The upper body of a round robot vacuum closes the rear half of its 350 mm outline, down to 20 mm from the floor, and carries what hangs above the chassis; a sprung bumper covers the front half, and a 323 mm lid lies on top at z 80.3. From the floor under the axle's middle, nose towards −y, the chassis offers nine pillar tops at z 64: (±157, 25), (±96, 38), (±75, 146), (±132, −82) and (42, −142). A 72 mm lidar turret rises at (0, −69), its four flange holes on an 84 mm circle at z 73; a 164 × 44 mm dust bin lifts out at (0, 49); and the back needs charging contacts at x ±14, z 44, a water inlet at x −58, z 63, windows for two docking sensors at x ±26, z 66 and the fan's outlet at x 110, z 60. The water tank hangs by ears at (−109, 108) and (−40, 112), its pump by ears at (40, 101) and (100, 101), all with their tops at z 54.6; six sensors hang with theirs at z 70. The mop carrier, which two springs press down, needs upper stops at (±38, 147), z 64, and the roller frame one at (60, −23), z 49. Each wheel arm pushes up with 15 N at (±136, −15), z 59.5. The yearly need is 50,000.

So many seats at fixed places, behind a visible curved skin, make this an injection moulding in ABS, which is tough and takes a good surface. The skirt is 2.4 mm thick and leans in by half a degree for release. A side core forms the openings in the back.

The deck is 2.3 mm thick and runs forward to a 167.5 mm radius, under the bumper's rim. Bosses hang from it to the chassis pillars, the lidar flange, the water tank and the sensors. All their screws enter from below, so none shows when the lid is off.

Each wheel's push meets three upright ribs, 1.8 mm thick and 12 mm long, tied by a cross rib. They work in compression: 15 N on the 51 mm² at their drafted tips is about 0.3 MPa. A further rib stiffens the deck there, out to its edge. The bin's opening is 2 mm larger than the bin, with a bay on each side for finger and thumb.

The part in CadQuery (millimetres):

```python
"""Top shell."""

import math
import cadquery as cq

DRAFT = 0.6
SIDES = (-1, 1)
PILOT = {2.2: 1.8, 2.9: 2.4, 3.5: 2.9, 4.2: 3.35}  # cored holes for ST tapping screws
PILOT_DEPTH = 9.5  # of a straight pilot hole
BOSS = {2.2: 5, 2.9: 6.4, 3.5: 7.6}
BODY_R, SKIN = 175, 2.4
SKIRT_Z, RIM_Z, RIM_R = 20, 82.3, 166
DECK_Z, DECK_TOP, DECK_FRONT_R = 78, 80.3, 167.5
SHELL_END = 1
LIDAR_Y = -69
TURRET_D = 72
PILLAR_TOP = 64
ARCH_PILLARS = ((157, 25), (96, 38))
SHELL_SCREWS = [(s * x, y) for s in SIDES for x, y in (*ARCH_PILLARS, (75, 146), (132, -82))] + [(42, -142)]
SPRING_X, SPRING_Z, SPRING_Y = 78, 68, (-150, -132)
FLAG_X = 110
BOARD_T = 1.6
SENSOR_EAR, SENSOR_H = 11, 8
DROP_SENSORS = [(s * 134, -66, 90 + s * 90) for s in SIDES]
BUMP_SENSORS = [(s * FLAG_X, -113, 90 + s * 90) for s in SIDES]
REAR_SENSORS, HANGER_Z = [(s * 26, 163, 90 + s * 90) for s in SIDES], 70
LIDAR_SCREW_R, LIDAR_EAR_Z = 42, 69
LID_MAGNETS = [(s * x, y) for s in SIDES for x, y in ((100, -95), (130, 20))]
KEY_BOARD_Z = 70
KEY_X = 12
POWER_SWITCH = (-13, -126.5)
KEY_Y = -139
KEY_SCREWS = [(s * 23, -130) for s in SIDES]
FINE = 0.5
COARSE = 0.8
PINION_TEETH = 12
FIRST_TEETH, SECOND_TEETH, OUTPUT_TEETH = 36, 60, 48
SECOND_U = COARSE * (OUTPUT_TEETH + PINION_TEETH) / 2
FIRST_U = SECOND_U + FINE * (SECOND_TEETH + PINION_TEETH) / 2
MOTOR_U = FIRST_U + FINE * (FIRST_TEETH + PINION_TEETH) / 2
CASE_H = 14
CASE_WALL = 2
CASE_R = 23
CASE_MOTOR_R = 14
END_PLAY = 0.2
BUSH_L = 3
MOTOR_D = 24.4
WHEEL_D = 70
ARM_X = 144
ARM_RISE = 15
ARM_EAR_X = 136
SADDLE_Y, SADDLE_L = -15, 12
ROLLER_D = 40
ROLLER_Y = -20
HOOD_R = 23.5
FLOAT_Y = 14
FLOAT_Z = 40.5
FLOAT_ANGLE = 9
BIN_X = 82
BIN_Y = (27, 71)
EXHAUST_Z = 60
MOP_X = 68
MOP_Y = 106
MOP_TURN = 24
MOP_LIFT = 10
SLEEVE_TOP = 54
GUIDES = [(s * 38, 147) for s in SIDES]
WATER_Z = 52.6
WATER_SCREWS, PUMP_SCREWS = [(-109, 108), (-40, 112)], [(40, 101), (100, 101)]
REFILL_X = -58
REFILL_Z = 63
CONTACT_X = 14
CONTACT_Z = 44
CONTACT_Y = 173.2
FUNNEL_D = 12.4
BRUSH_X = -105
BRUSH_Y = -96
BRUSH_CASE_Z = 30


def polar(r, angle, x=0, y=0):
    return x + r * math.cos(math.radians(angle)), y + r * math.sin(math.radians(angle))


def discs(d, points, a, b, draft=0):
    """Round pegs of diameter d at height a, drawn to b. They narrow by the draft on their way."""
    return cq.Workplane("XY", origin=(0, 0, a)).pushPoints(points).circle(d / 2).extrude(b - a, taper=draft)


def blocks(w, h, points, a, b, draft=DRAFT):
    """Rectangular blocks of w by h at height a, drawn to b. They narrow by the draft on their way."""
    return cq.Workplane("XY", origin=(0, 0, a)).pushPoints(points).rect(w, h).extrude(b - a, taper=draft)


def rear_holes(d, points, y):
    """Holes at points (x, z) through the back, as deep as y."""
    return cq.Workplane("XZ", origin=(0, 180, 0)).pushPoints(points).circle(d / 2).extrude(180 - y)


def bosses(body, points, a, b, screw=2.9, depth=None):
    """Screw bosses from the wall at a to their seats at b. Low ones have a straight pilot; tall ones are cored down toward the wall."""
    height = abs(b - a)
    depth = depth or min(height, PILOT_DEPTH if height < 1.5 * PILOT_DEPTH else 10 * PILOT[screw])
    body = body.union(discs(BOSS[screw] + height * 0.02, points, a, b, DRAFT))
    return body.cut(discs(PILOT[screw], points, b, b + math.copysign(depth, a - b), 0.5 if depth > PILOT_DEPTH else 0))


def ear(sensor):
    """Where the screw of a sensor (x, y, turn) stands."""
    return polar(SENSOR_EAR, sensor[2], *sensor[:2])


MOP_MOTORS = [polar(MOTOR_U, 90 - s * (90 + MOP_TURN), s * MOP_X, MOP_Y) for s in SIDES]
LIDAR_SCREWS = [polar(LIDAR_SCREW_R, a, 0, LIDAR_Y) for a in range(45, 360, 90)]
CASE_FLARE = math.degrees(math.asin((CASE_R - CASE_MOTOR_R) / MOTOR_U))
FLOATED = (
    cq.Location((0, FLOAT_Y, FLOAT_Z), (-FLOAT_ANGLE, 0, 0))
    * cq.Location((0, ROLLER_Y - FLOAT_Y, ROLLER_D / 2 - FLOAT_Z))
).toTuple()[0]
HUB_HIGH = CASE_H - CASE_WALL + BUSH_L + END_PLAY


def lean(z):
    """Outer radius of skirt and bumper at a height: they draw in by half a degree."""
    return BODY_R - (z - SKIRT_Z) * math.tan(math.radians(0.52))


def arm_flank(y):
    """Height of the top of a wheel's gear case."""
    tilt = math.radians(ARM_RISE - CASE_FLARE)
    return WHEEL_D / 2 + (CASE_R - y * math.sin(tilt)) / math.cos(tilt)


def make_top_shell():
    # skirt and rim
    rim = [
        (BODY_R - SKIN, SKIRT_Z),
        (BODY_R, SKIRT_Z),
        (lean(RIM_Z), RIM_Z),
        (RIM_R, RIM_Z),
        (RIM_R - 0.5, DECK_TOP),
        (RIM_R - 2, DECK_TOP),
        (RIM_R - 2, DECK_Z),
        (RIM_R + 1.6, DECK_Z),
        (RIM_R + 2, RIM_Z - 2.2),
        (lean(RIM_Z - 2.2) - SKIN, RIM_Z - 2.2),
        (BODY_R - SKIN, SKIRT_Z),
    ]
    profile = cq.Sketch().polygon(rim).vertices(">(1,1,0)").fillet(1.5)
    body = cq.Workplane("XZ").placeSketch(profile).revolve(360, (0, 0, 0), (0, 1, 0))
    body = body.union(blocks(8, 4.4, [(s * 169.5, SHELL_END + 1.2) for s in SIDES], DECK_TOP, 25))  # returns at the bumper's gap
    rear_y = SHELL_END - 0.3
    body = body.intersect(blocks(500, 250 - rear_y, [(0, (250 + rear_y) / 2)], RIM_Z + 30, -10, 0.5))
    body = body.union(discs(2 * DECK_FRONT_R, [(0, 0)], DECK_Z, DECK_TOP))

    # short walls under the deck's edge, beside the bumper's gap
    draw = (DECK_Z - 25) * math.tan(math.radians(DRAFT))
    wall = (
        cq.Workplane("XZ")
        .polyline([(164.8, DECK_Z), (DECK_FRONT_R, DECK_Z), (DECK_FRONT_R - draw, 25), (164.8 + draw, 25)])
        .close()
        .revolve(360, (0, 0, 0), (0, 1, 0))
    )
    for s in SIDES:
        wedge = (
            cq.Workplane("XY", origin=(0, 0, DECK_Z))
            .polyline([(0, 0), polar(250, s * 87 - 94), polar(250, s * 87 - 86)])
            .close()
            .extrude(25 - DECK_Z, taper=DRAFT)
        )
        body = body.union(wall.intersect(wedge))

    # under the deck
    body = bosses(body, SHELL_SCREWS, DECK_Z, PILLAR_TOP)
    body = bosses(body, WATER_SCREWS + PUMP_SCREWS, DECK_Z, WATER_Z + 2)
    body = bosses(body, LIDAR_SCREWS, DECK_Z, LIDAR_EAR_Z + 4, depth=6.3)
    body = bosses(body, KEY_SCREWS, DECK_Z, KEY_BOARD_Z + BOARD_T, 2.2, 7)
    body = bosses(body, [ear(c) for c in DROP_SENSORS + BUMP_SENSORS + REAR_SENSORS], DECK_Z, HANGER_Z, 2.2)

    # spring seats, open to the front
    seat_z = SPRING_Z - 5
    draw = (DECK_Z - seat_z) * math.tan(math.radians(DRAFT))
    seats = blocks(11, 8, [(s * SPRING_X, SPRING_Y[1] - 2) for s in SIDES], DECK_Z, seat_z)
    slots = blocks(7.6 + 2 * draw, 8 + 2 * draw, [(s * SPRING_X, SPRING_Y[1] - 4) for s in SIDES], seat_z, DECK_Z)
    body = body.union(seats.cut(slots))

    # the arms' upper stops: saddles under a cross rib, which stand on each gear case close to the axle and work in compression
    front, back = SADDLE_Y - SADDLE_L / 2, SADDLE_Y + SADDLE_L / 2
    blades = blocks(1.8, 40, [(s * (ARM_X - CASE_H + u + 0.9), SADDLE_Y) for s in SIDES for u in (0, 5, 10)], DECK_Z, WHEEL_D / 2)
    saddles = (
        cq.Workplane("YZ")
        .polyline([(front - 0.3, DECK_Z), (back + 0.3, DECK_Z), (back, arm_flank(back)), (front, arm_flank(front))])
        .close()
        .extrude(200, both=True)
        .intersect(blades)
    )
    body = body.union(saddles)
    body = body.union(blocks(10, 1.6, [(s * ARM_EAR_X, SADDLE_Y) for s in SIDES], DECK_Z, arm_flank(front) + 2))
    body = body.union(blocks(65.5, 1.6, [(s * 132.75, SADDLE_Y) for s in SIDES], DECK_Z, 73.6))

    # cups for the mop springs, and the carrier's upper stops
    cup_z = SLEEVE_TOP + MOP_LIFT
    draw = (DECK_Z - cup_z) * math.tan(math.radians(DRAFT))
    cups = discs(11.4, GUIDES, DECK_Z, cup_z, DRAFT).cut(discs(8 + 2 * draw, GUIDES, cup_z, DECK_Z, DRAFT))
    body = body.union(cups)

    body = body.cut(discs(MOTOR_D, MOP_MOTORS, DECK_Z, DECK_Z + 0.9))  # room for the raised motors' tags
    body = body.union(blocks(2, 12, [(60, FLOATED[1])], DECK_Z, FLOATED[2] + HOOD_R))  # the roller frame's upper stop
    body = body.union(blocks(2, 6, [(BRUSH_X, BRUSH_Y)], DECK_Z, BRUSH_CASE_Z + HUB_HIGH + 1))  # keeps the side brush's magnet in its gear, as the carrier does the mops'
    body = body.union(discs(9, LID_MAGNETS, DECK_Z, DECK_Z - 1))
    body = body.cut(discs(6.1, LID_MAGNETS, DECK_TOP, DECK_TOP - 1.5))
    body = body.cut(discs(TURRET_D + 0.6, [(0, LIDAR_Y)], DECK_Z, DECK_TOP))
    body = body.cut(discs(5, [(s * KEY_X, KEY_Y) for s in SIDES], DECK_Z, DECK_TOP))
    body = body.cut(blocks(12, 6, [POWER_SWITCH], DECK_Z, DECK_TOP, 0).edges("|Z").fillet(2))
    bin_mid, bin_l = (BIN_Y[0] + BIN_Y[1]) / 2, BIN_Y[1] - BIN_Y[0]
    body = body.cut(blocks(2 * BIN_X + 2, bin_l + 2, [(0, bin_mid)], DECK_Z, DECK_TOP, 0).edges("|Z").fillet(2))
    body = body.cut(blocks(40, bin_l + 32, [(0, bin_mid)], DECK_Z, DECK_TOP, 0).edges("|Z").fillet(6))

    # in the back
    slit = cq.Sketch().rect(22, 2.4).vertices().fillet(1)
    for k in (-1.5, -0.5, 0.5, 1.5):
        body = body.cut(
            cq.Workplane("XZ", origin=(110, 150, EXHAUST_Z + k * 4.4)).placeSketch(slit).extrude(150 - 115, taper=DRAFT)
        )
    behind = cq.Workplane("XZ", origin=(0, 180, 0))
    contacts = (
        behind.pushPoints([(s * CONTACT_X, CONTACT_Z) for s in SIDES])
        .rect(12.4, 16.4)
        .extrude(180 - CONTACT_Y)
        .edges("|Y")
        .fillet(1)
    )
    body = body.cut(contacts)
    body = body.cut(behind.pushPoints([(s * CONTACT_X, CONTACT_Z + 8.4) for s in SIDES]).rect(5, 2).extrude(180 - 170))
    body = body.cut(rear_holes(6, [(q[0], HANGER_Z - SENSOR_H / 2) for q in REAR_SENSORS], 168))
    body = body.cut(rear_holes(FUNNEL_D + 0.6, [(REFILL_X, REFILL_Z)], 156))
    return body


result = make_top_shell()
```
